Needed: a bottom cover for a hollow quadcopter arm that is also the craft's front foot. 200,000 a year.

Datum: rotor axis, arm underside z 0; x outward, y toward the tail when open.

- Arm opening: 9 wide from x −61.5 to −23, then flaring to 13 at x −6; round the axis an 18 wide egg, to x 12.2. The underside rises 3.8 from x −49.5 to −55.5 at y 0; the slope runs aslant, 0.5 further outward for each mm of y.
- At the outboard end: a ledge facing down at z 6.6, with a 5 wide window from x 10.4.
- Arm's screw bosses: 1.7 at (−35, 0), ending at z 3; 1.4 at (−9.15, ±4), ending at z 2.35.
- Motor Ø8.5, axis z 6, x −10.5 to −30.5: support from below, with cooling air.
- Rotor bush Ø4 x 2, z −0.5 to 1.5; its shaft ends at z −0.9.
- Gears over the cover: a pinion Ø4.2 on the motor's axis, x −9.2 to −6.4; a wheel Ø16.2 on the rotor shaft, from z 7.6 up, its Ø3.6 hub reaching down to the bush.
- Ground: z −32.
- Folded, the body fills everything inboard of a line through (−1.3, 0) and (2.7, 6), below z −4.
- Load: 5 N at the foot, any direction.

Cover and leg are one ABS moulding, which saves a joint where the landing load enters. The cover is 1.15 mm thick and follows the arm's rising underside.

A 0.9 mm skirt stands inside the pod. Its top meets the ledge at z 6.6, and a tongue on it fits the end window. Landing loads thus go into the pod's wall and not into the rotor shaft. Two saddles press 0.04 mm into the motor's can as the screws close, and six slots pass air.

The leg is an oval tube, 8.6 x 12.2 mm at the top and 4.5 x 7.8 mm at the foot, hollow from above so that the core can form it. The last 2.5 mm is solid. Its wall is 1 mm, but on the inboard side 1.7 mm near the foot and 1.9 mm at the top, which leaves about 1 mm round the bush's bore.

A 5 N side push gives 5 x 32 = 160 N mm at the top. Over a section modulus of about 55 mm³ that is 3 MPa.

The model, in build123d:

```python
"""Front left leg."""

import math
from build123d import *

WALL = 1.0
DRAFT = 0.75
CLEAR = 1.9
HEAD_ROOM = 3.6
SMALL_CLEAR = 1.6
SMALL_ROOM = 3.0
FRONT = dict(hinge=(24.7, -44.1), z=32.0, heading=-19.3, fold=107, crank=1, hub=-110, swing=-7)
REACH, CRANK, NECK_ANGLE = 78.6, 5.7, 30
ARM_W = 11.0
ROOT_R = 6.3
ROOT_LOW = 3.8
RAMP_X, RAMP_RUN, RAMP_SKEW = -49.5, 6.0, 0.5          # the underside rises to the root
POD_R = 10.0
POD_X = 0.4
POD_LEDGE = 7.6
POD_END = 13.2
SLOTS, SLOT_X, SLOT_PITCH, SLOT_L, SLOT_W, SLOT_Y = 3, -13.3, 5.8, 4.2, 1.9, 2.25
COVER_T, COVER_SCREW_X, COVER_BOSS, COVER_END = 1.15, -35.0, 3.0, -61.3
KEYHOLE_W = 5.0
POD_SCREW, POD_SCREW_Z, SKIRT_T = (-9.15, 4.0), 1.2, 0.9     # the cover's two screws beside the pinion, and its skirt
POD_BOSS = POD_SCREW_Z + COVER_T
LEG_TOP, LEG_TIP = (5.4, 8.6, 12.2), (3.9, 4.5, 7.8)    # middle, length, width
MOTOR_D = 8.5
MOTOR_L = 20.0
MOTOR_X = -10.5
MOTOR_Z = 6.0
SADDLES, SADDLE_GRIP = (-16.2, -27.8), 0.04     # the cover's saddles are drawn onto the can by its screws
BUSH_D = 4.0
BUSH_L = 2.0
LOW_BUSH = -0.5


def shifted(points, inset, closed=True):
    """The corners of an anticlockwise outline, moved inward."""
    corners, moved = [Vector(*p[:2]) for p in points], []
    for k, here in enumerate(corners):
        before = here - corners[k - 1] if closed or k else corners[1] - here
        after = corners[(k + 1) % len(corners)] - here if closed or k + 1 < len(corners) else before
        a, b = (Vector(-way.Y, way.X).normalized() for way in (before, after))
        moved.append(here + (a + b) * (inset / (1 + a.dot(b))))
    return moved


def outline(points, inset=0.0):
    """A face within anticlockwise corners (x, y) or (x, y, radius)."""
    corners, bends = shifted(points, inset), []
    for k, here in enumerate(corners):
        a, b = (here - corners[k - 1]).normalized(), (corners[(k + 1) % len(corners)] - here).normalized()
        turn = math.atan2(a.cross(b).Z, a.dot(b))
        radius = max(points[k][2] - math.copysign(1, turn) * inset, 0.3) if len(points[k]) > 2 else 0
        run = radius * math.tan(abs(turn) / 2)
        bends.append((here - a * run, a, here + b * run))
    edges = []
    for k, (start, way, end) in enumerate(bends):
        if (start - bends[k - 1][2]).length > 1e-6:
            edges.append(Edge.make_line(bends[k - 1][2], start))
        if (end - start).length > 1e-6:
            edges.append(Edge.make_tangent_arc(start, way, end))
    return Face(Wire(edges))


def oblong(x0, x1, y0, y1, radius=0):
    return [(*p, radius) if radius else p for p in ((x0, y0), (x1, y0), (x1, y1), (x0, y1))]


def prism(points, z0, z1, inset=0.0, draft=DRAFT):
    """An outline drawn from z0 to z1; the draft narrows it on the way."""
    face, way = outline(points, inset), Vector(0, 0, abs(z1 - z0))
    solid = Solid.extrude_taper(face, way, draft) if draft else Solid.extrude(face, way)
    return Pos(0, 0, z0) * (solid if z1 > z0 else solid.mirror(Plane.XY))


def block(x0, x1, y0, y1, z0, z1, draft=0, radius=0):
    return prism(oblong(*sorted((x0, x1)), *sorted((y0, y1)), radius), z0, z1, draft=draft)


def peg(x, y, d, z0, z1, draft=DRAFT):
    """A round boss or hole of diameter d at z0; the draft narrows it toward z1."""
    plane, length = Plane((x, y, z0), x_dir=(1, 0, 0), z_dir=(0, 0, z1 - z0)), abs(z1 - z0)
    taper = length * math.tan(math.radians(draft))
    return Solid.make_cone(d / 2, d / 2 - taper, length, plane) if draft else Solid.make_cylinder(d / 2, length, plane)


def along_y(solid):
    """Stands a feature on the xz plane: its x stays, its y is the height, its z runs to -y."""
    return Plane.XZ * solid


def along_x(solid):
    """Stands a feature on the yz plane: its x runs to y, its y is the height, its z runs to x."""
    return Plane.YZ * solid


def polar(origin, *steps):
    """A point reached from origin by steps of (length, heading)."""
    return (origin[0] + sum(r * math.cos(math.radians(a)) for r, a in steps), origin[1] + sum(r * math.sin(math.radians(a)) for r, a in steps))


def arm_plan():
    """The beam with its cranked root, on the side +y."""
    half, hinge, slant = ARM_W / 2, (-REACH, CRANK), math.radians(NECK_ANGLE)
    knee = lambda y, side: (-REACH + (side * ROOT_R - (y - CRANK) * math.cos(slant)) / math.sin(slant), y, 8)
    heel = [(*polar(hinge, (ROOT_R, 180 - NECK_ANGLE), (ROOT_R, side * 90 - NECK_ANGLE)), ROOT_R) for side in (1, -1)]
    return [(-3, -7.9), (-3, 7.9), (-20, half, 40), knee(half, 1), *heel, knee(-half, -1), (-20, -half, 40)]


def pod_plan():
    """An egg: a large circle round the rotor and a smaller one outboard."""
    small = 7.6
    slant = math.asin((POD_R - small) / (POD_END - small - POD_X))
    inner, outer = POD_R * math.tan(math.pi / 4 + slant / 2), small * math.tan(math.pi / 4 - slant / 2)
    return [(POD_X - POD_R, -inner, POD_R), (POD_END, -outer, small), (POD_END, outer, small), (POD_X - POD_R, inner, POD_R)]


def skewed(side, skew, inset=0.0):
    """A side view (x, z) drawn across the arm at a slant."""
    return Solid.extrude(Pos(-40 * skew, -40) * (Plane.XZ * outline(side, inset)), (80 * skew, 80, 0))


def under_arm(rise=0.0):
    """All that lies under the arm's underside."""
    side = [(-130, -50), (60, -50), (60, 0), (RAMP_X, 0), (RAMP_X - RAMP_RUN, ROOT_LOW), (-130, ROOT_LOW)]
    return skewed(side, RAMP_SKEW, -rise)


def cooling_slots(z0, z1):
    return [block(x - SLOT_L / 2, x + SLOT_L / 2, y - SLOT_W / 2, y + SLOT_W / 2, z0, z1, radius=0.5)
            for x in (SLOT_X - k * SLOT_PITCH for k in range(SLOTS)) for y in (-SLOT_Y, SLOT_Y)]


def motor_room():
    return along_x(peg(0, MOTOR_Z, MOTOR_D, MOTOR_X - MOTOR_L, MOTOR_X, 0))


def pod_screws():
    return [(POD_SCREW[0], way * POD_SCREW[1]) for way in (-1, 1)]


def leg(inset, z0, z1):
    """The front leg between two heights, less a wall of inset."""
    ovals = []
    for z in (z0, z1):
        x, length, width = (a + (b - a) * -z / FRONT["z"] for a, b in zip(LEG_TOP, LEG_TIP))
        shift = inset * (0.45 - 0.1 * -z / FRONT["z"])
        ovals.append(Wire([Edge.make_ellipse(width / 2 - inset, length / 2 - inset - shift, Plane((x + shift, 0, z), x_dir=(0, 1, 0), z_dir=(0, 0, 1)))]))
    return Solid.make_loft(ovals, ruled=True)


def cover_screw_rooms(grow=0.0):
    """The pockets of the two screws beside the pinion, open to the cover's edges."""
    x, r = POD_SCREW[0], SMALL_ROOM / 2 + grow
    return [block(x - r, x + r, way * (POD_SCREW[1] - r), way * 9, -1, POD_SCREW_Z + grow, radius=r - 0.05) for way in (-1, 1)]


place = FRONT
side = 1

gap, seat = WALL + 0.08, POD_LEDGE - WALL
plans = lambda z0, z1, inset, draft: prism(arm_plan(), z0, z1, inset + 0.06, draft) + prism(pod_plan(), z0, z1, inset, draft)
with BuildPart() as skirt:      # it stiffens the cover, and leads the leg's load into the pod's wall
    add(plans(0, POD_LEDGE - 0.1, gap, DRAFT))
    add(plans(POD_LEDGE, 0.5, gap + SKIRT_T + 0.1, 0.5), mode=Mode.SUBTRACT)
    add(along_y(prism([(POD_SCREW[0] + 1.7, 0.6), (20, 0.6), (20, seat), (5, seat), (POD_SCREW[0] + 1.7, POD_BOSS + 0.6)], -12, 12, draft=0))
        + block(POD_R, 20, 0.25 - KEYHOLE_W / 2, KEYHOLE_W / 2 - 0.25, seat - 1, POD_LEDGE, DRAFT), mode=Mode.INTERSECT)
with BuildPart() as cover:
    add(plans(0, ROOT_LOW + 2, gap, DRAFT))
    add(under_arm(COVER_T).fuse(*cover_screw_rooms(COVER_T)), mode=Mode.INTERSECT)
    add([under_arm(), block(-100, COVER_END, -20, 20, -5, 10)], mode=Mode.SUBTRACT)
    add([block(-5.2, -3.8, -1.6, 1.6, 0.5, -3.4, 2), peg(0, 0, BUSH_D + 2, 0.5, LOW_BUSH - WALL)])
    # seat of the lower bush, the motor's saddles and the screw tower
    add([skirt.part, peg(0, 0, BUSH_D + 2, 0.5, LOW_BUSH + BUSH_L), peg(COVER_SCREW_X, 0, HEAD_ROOM + 2.2, 0.5, COVER_BOSS)])
    add([block(x - 0.6, x + 0.6, -3.6, 3.6, 0.5, 3.2, 0.6) for x in SADDLES])
    if place is FRONT:
        add(leg(0, 0, -FRONT["z"]))
        fillet(cover.edges().group_by(Axis.Z)[0], 0.6)
        add(leg(WALL, 1.5, 2.5 - FRONT["z"]), mode=Mode.SUBTRACT)
    add([Pos(0, 0, SADDLE_GRIP) * motor_room(), *cooling_slots(-1, 1.5), block(-8.6, -5.6, -1.7, 1.7, -1, 2, radius=0.6)], mode=Mode.SUBTRACT)
    add([peg(0, 0, BUSH_D - 0.04, LOW_BUSH, 4, 0), peg(0, 0, 2.0, LOW_BUSH - 2, 2, 0)], mode=Mode.SUBTRACT)
    add([peg(COVER_SCREW_X, 0, HEAD_ROOM, -1, COVER_BOSS - WALL, 0), peg(COVER_SCREW_X, 0, CLEAR, 0, 4, 0),
         *cover_screw_rooms(), *(peg(*p, SMALL_CLEAR, 0, 4, 0) for p in pod_screws())], mode=Mode.SUBTRACT)
    if place["crank"] * side < 0:
        mirror(about=Plane.XZ, mode=Mode.REPLACE)

result = cover.part
```
